- Closes the gap between a touch screen and the back of a sheet-metal panel, against dust and oily wiping cloths. No water pressure.
- Datum: centre of the screen's front face, which is 165 x 100 mm.
- The panel's window is 156 x 86 mm, its centre 2.5 mm above the datum.
- Spacers fix the gap at 0.7 mm.
- It must not show in the window, press hard on the glass or reach past the screen's edge.
- It has to stay in place while the screen is fitted from behind.
- 100 a year.

The fixed 0.7 mm gap decides the thickness. Foam 1 mm thick is squeezed by 30%, enough to follow small unevenness in the panel while staying soft on the glass.

The outside matches the screen at 165 x 100 mm. The opening is 157 x 87 mm, so its edge stays 0.5 mm back from the window all round and out of sight. Because the window sits 2.5 mm high, the frame is 4 mm wide at the top and sides and 9 mm at the bottom.

Self-adhesive sheet holds the frame to the panel while the screen goes on. Laser cutting suits 100 pieces, where a cutting die would be an extra tool to pay for.

The model, in OpenSCAD:

```openscad
// Screen gasket.

$fn = 96;

window = [156, 86];
window_at = [-22, 58.5];
screen_at = [-22, 56];
screen_size = [165, 100];
gasket_t = 1;

module screen_gasket() {
    linear_extrude(gasket_t)
        difference() {
            square(screen_size, center = true);
            translate([0, window_at[1] - screen_at[1]])
                square([window[0] + 1, window[1] + 1], center = true);
        }
}

screen_gasket();
```
